This is the moving hand of a small pressure gauge, turned by a shaft on which a hairspring holds the play to one side with only 0.04 N·mm at rest, so its own weight must not disturb the reading in any position. It is staked on a hub with a 2.7 mm seat, and its tip must lie over scale marks whose outer ends are at 21 mm radius and of which the shortest are 2.2 mm long. A 1.4 mm stop pin stands 13.9 mm from the shaft, its near side 0.45 mm from the hand's resting centre line, and the opposite end must swing past it freely; 200,000 a year, to be seen clearly against a white dial.

Balance decides the outline. The hand is 20 mm long with a 12 mm tail, and tapers from 2.6 mm at the tail to 0.5 mm at the tip, so the short side is the broad one. In 0.3 mm aluminium the remaining imbalance is about 0.00015 N·mm, far below the spring's 0.04.

The tail's length is set by the stop pin, whose inner side is 13.2 mm from the shaft; the tail passes more than 1 mm inside it. At 13.9 mm radius the blade is 0.9 mm wide, so its edge meets the pin just when the centre line reaches the resting position. The tip ends over the marks and leaves their outer ends visible. A 5 mm boss surrounds the 2.8 mm hole and gives the staked hub metal to grip. The part is pierced, blanked and painted black.

CAD program (build123d, mm):

```python
"""Pointer."""

from build123d import *

POINTER_L = 20
POINTER_TAIL = 12
POINTER_TIP_W = 0.5
POINTER_TAIL_W = 2.6
POINTER_BOSS = 5
POINTER_T = 0.3
POINTER_HOLE = 2.8

with BuildPart() as pointer:
    with BuildSketch() as blade:
        Polygon((-POINTER_TAIL, POINTER_TAIL_W / 2), (-POINTER_TAIL, -POINTER_TAIL_W / 2),
                (POINTER_L, -POINTER_TIP_W / 2), (POINTER_L, POINTER_TIP_W / 2), align=None)
        fillet(blade.vertices(), 0.2)
        Circle(POINTER_BOSS / 2)
    extrude(amount=POINTER_T)
    Hole(POINTER_HOLE / 2)

result = pointer.part
```
